- Job: hold the lower edge of a removable cabinet panel. The panel's weight is carried at its top.
- Datum: the panel's flat inner face, and the level surface that the bracket rests on.
- On end and knee panels it must locate on an M6 cap screw already in that surface: head 10 mm across and 6 mm high, centre 25.4 mm from the panel. Once the M4 screws near its top are out, the panel is lifted 8 mm and drawn off; the bracket itself needs no tool.
- On side panels it is held by an M6 screw 56.5 mm from the panel instead. One design serves both.
- Panels may sit 1.5 mm to either side of nominal.
- Load: a 50 N pull or knock, square to the panel.
- Indoors; 600 a year.

Two kinds of panel need holding, so one angle carries both fixings. It is 1.52 mm DC01 sheet, cut by laser and folded once, which needs no tooling at 600 a year. The 25 mm upright gives room for spot welds to the panel.

The foot is 67.5 mm long and 30 mm wide. At 25.4 mm it has a slot 15 × 10.4 mm that drops over the screw head: 0.2 mm play each side towards the panel, 2.5 mm each way along it. At 56.5 mm a slot 9 × 6.6 mm takes the M6 screw, with 1.5 mm each way along the panel.

If the pull acts 12 mm up the weld, the foot sees up to 50 × 12 = 600 N mm. Beside the wide slot only 15 mm of width is left. Its section modulus is 15 × 1.52² / 6 = 5.8 mm³, so the stress is at most 104 MPa, below the 140 MPa at which such sheet may begin to yield.

The part in build123d (millimetres):

```python
"""Panel bracket."""

from math import dist
from build123d import *

HOME = Location()
ADD, CUT = Mode.ADD, Mode.SUBTRACT
SHEET = 1.52
CLEARANCE = {2: 2.4, 2.9: 3.4, 3: 3.4, 4: 4.5, 4.2: 4.8, 5: 5.5, 6: 6.6, 8: 8.4, 10: 11}
CAP_HEAD = {2: 3.8, 3: 5.5, 4: 7, 5: 8.5, 6: 10, 8: 13, 10: 16}


def about(half, middle=0):
    return (middle - half, middle + half)


CABINET_W = 820
TUBE = 50.8
POST_X = 352
BRACKET_PEG, BRACKET_BOLT = TUBE / 2, CABINET_W / 2 - SHEET - POST_X  # from the inside of a panel
SKETCH_PLANE = {"x": Plane.YZ, "y": Plane.XZ, "z": Plane.XY}


def outline(points):
    """A closed sketch through (u, v) or (u, v, corner radius)."""
    corners = [p[:2] for p in points]
    area = sum(a[0] * b[1] - a[1] * b[0] for a, b in zip(corners, corners[1:] + corners[:1]))
    with BuildSketch() as sketch:
        Polygon(*(corners if area > 0 else corners[::-1]), align=None)
        for radius in sorted({p[2] for p in points if len(p) > 2 and p[2]}):
            fillet([v for v in sketch.vertices() if any(p[2:] == (radius,) and dist(p[:2], (v.X, v.Y)) < 1e-4 for p in points)], radius)
    return sketch.sketch


def prism(axis, points, span, mode=ADD, seat=HOME):
    """An outline in the other two axes, extruded over span along the axis."""
    start = -max(span) if axis == "y" else min(span)
    extrude(seat * SKETCH_PLANE[axis].offset(start).location * outline(points), abs(span[1] - span[0]), mode=mode)


def slots(places, length, width, span, mode=CUT):
    """A slot with round ends along x at each place."""
    with BuildSketch() as slot:
        SlotOverall(length, width)
    for place in places:
        extrude(place * Pos(0, 0, min(span)) * slot.sketch, abs(span[1] - span[0]), mode=mode)


def wall_along(path, t, r=None):
    """The section of sheet that lies t to the left of a path, with bends of inside radius r."""
    r = t if r is None else r
    ways = [(Vector(b) - Vector(a)).normalized() for a, b in zip(path, path[1:])]
    near, far = [], []
    for point, a, b in zip(path, ways[:1] + ways, ways + ways[-1:]):
        mitre = Vector(-a.Y - b.Y, a.X + b.X) * (t / (1 + a.dot(b)))
        turn = a.cross(b).Z
        radii = (0, 0) if abs(turn) < 1e-6 else (r + t, r) if turn > 0 else (r, r + t)
        near.append((*point, radii[0]))
        far.append((point[0] + mitre.X, point[1] + mitre.Y, radii[1]))
    return near + far[::-1]


# Holds a panel's lower edge: the wide slot drops over a bolt head, the narrow one is bolted to a side rail
with BuildPart() as part:
    prism("x", wall_along([(0, 25), (0, 0), (BRACKET_BOLT + 11, 0)], SHEET), about(15))
    slots([Pos(0, BRACKET_PEG)], 15, CAP_HEAD[6] + 0.4, (0, SHEET))
    slots([Pos(0, BRACKET_BOLT)], 9, CLEARANCE[6], (0, SHEET))

result = part.part
```
